Side play in a welding head's slide has to be taken up now and then without dismantling it. A square iron ram, 79.9 mm wide, moves along a housing 280 mm long. On one side the housing wall stands 46.5 mm from the ram's axis, and the space there is 82 mm wide. Three M8 set screws come through that wall, 28, 145 and 262 mm from the slide's closed end. The wheel's pull reaches 0.54 kN sideways, 350 mm beyond the slide's mouth and 125 mm in front of the ram's axis, with at least 160 mm of ram engaged. The vertical weld force does not reach this part. Motion is slow and greased. Two per machine makes 24 a year.

This is a loose bearing strip, pressed against the ram by the screws at 145 and 262 mm. With 160 mm engaged, the ram ends 280 - 160 = 120 mm from the closed end, so the screw at 28 mm has no ram behind it. That one is turned in only until it touches the strip; any further and it bends the strip into the ram's way. Phosphor bronze runs well on greased iron, and a strip this simple is milled on all faces.

It is 6 mm thick, which leaves about 0.5 mm to the wall for adjustment. It is 75 mm wide to pass freely into its space, and 270 mm long, starting at the slide's mouth where the side load is greatest.

The pull gives a moment of 540 × 430 = 232,000 N mm about the middle of the engaged length. Peak pressure is then 6 × 232,000 / (75 × 160²) plus 0.05, or about 0.8 MPa. The pull also twists the ram, which adds up to 6 × 540 × 125 / (160 × 75²) = 0.45 MPa at one edge.

Each screw's tip enters a dimple 8.2 mm wide and 2 mm deep, so the moving ram cannot drag the strip along.

The model, in CadQuery:

```python
"""Gib."""

import cadquery as cq

SLIDE_L = 280
RAM = 80
GIB_T, GIB_DIMPLE, GIB_SCREWS = 6, 2, [(0, -28), (0, -145), (0, -262)]

# takes up the slide's side play and bears none of the weld force
gib = (
    cq.Workplane("XY", origin=(RAM / 2, 0, -SLIDE_L))
    .box(GIB_T, RAM - 5, SLIDE_L - 10, centered=(False, True, False))
    .copyWorkplane(cq.Workplane("YZ", origin=(RAM / 2 + GIB_T, 0, 0)))
    .pushPoints(GIB_SCREWS)
    .hole(8.2, GIB_DIMPLE)
)

result = gib
```
